Rearmost cross member of a simulator's moving deck.

- It fits between two deck rails, 50 mm high, with inner faces 800 mm apart; top and bottom flush with them. Datum: the middle.
- On top lies a 6 mm steel plate that carries the seat's drive struts. It is held by two M10 through bolts, 318 mm to each side, with lock nuts below. It must come off for service.
- Each bolt brings up to 600 N, up or down.
- A turned sleeve, 15.8 mm outside and 48 mm long, surrounds each bolt and goes in from below.
- Two bars, 30 mm wide, are welded underneath, 155 mm to each side. Each pushes up with up to 700 N from a castor.
- Indoors. 60 a year.

Strength is easy here; clamping is the real question. A 50 x 50 x 2 mm S235 box tube matches the rails, and the castor bars and strut bolts together bend it with 700 x 245 + 600 x 82 = 220,700 N mm. On 5,660 mm3, rounded corners included, that is 39 MPa.

An M10 bolt tightened across a hollow tube would squeeze its 2 mm walls together and never stay tight. The sleeve has to carry the clamp force, so the holes differ from wall to wall. The top wall has 11 mm, which clears the bolt but stops the sleeve. The bottom wall has 16 mm, which lets the sleeve in. At 48 mm it reaches from the inside of the top wall to the outside of the bottom one, where it is welded. The weld is ground flush, so that the nut, 16 mm across flats, bears on the sleeve and not on a bead.

The tube is sawn to 800 mm, drilled, welded into the deck and powder coated.

CAD program (CadQuery, mm):

```python
"""Rear tube."""

import cadquery as cq

SIDES = (-1, 1)  # the driver's left and right; y points forward
CLEAR = {3: 3.4, 4: 4.5, 5: 5.5, 6: 6.6, 8: 9, 10: 11}  # ISO 273 medium
DECK_TUBE = (50, 50, 2, 4)
DECK_W = 900
DECK_INNER = DECK_W - 2 * DECK_TUBE[0]
REAR_BOLT_X = 318
CRUSH_HOLE = 16


def box_tube(size, length):
    """A length of box tube along x, about its middle."""
    w, h, wall, r = size
    outer = cq.Workplane("XY").box(length, w, h).edges("|X").fillet(r)
    inner = (
        cq.Workplane("XY")
        .box(length, w - 2 * wall, h - 2 * wall)
        .edges("|X")
        .fillet(r - wall)
    )
    return outer.cut(inner)


size = DECK_TUBE
length = DECK_INNER
w, h, wall, r = size
bolts = [(s * REAR_BOLT_X, 0) for s in SIDES]

bolt_holes = (
    cq.Workplane("XY", origin=(0, 0, h / 2))
    .pushPoints(bolts)
    .circle(CLEAR[10] / 2)
    .extrude(-(wall + 1))
)
crush_holes = (
    cq.Workplane("XY", origin=(0, 0, -h / 2))
    .pushPoints(bolts)
    .circle(CRUSH_HOLE / 2)
    .extrude(wall + 1)
)

result = box_tube(size, length).cut(bolt_holes).cut(crush_holes)
```
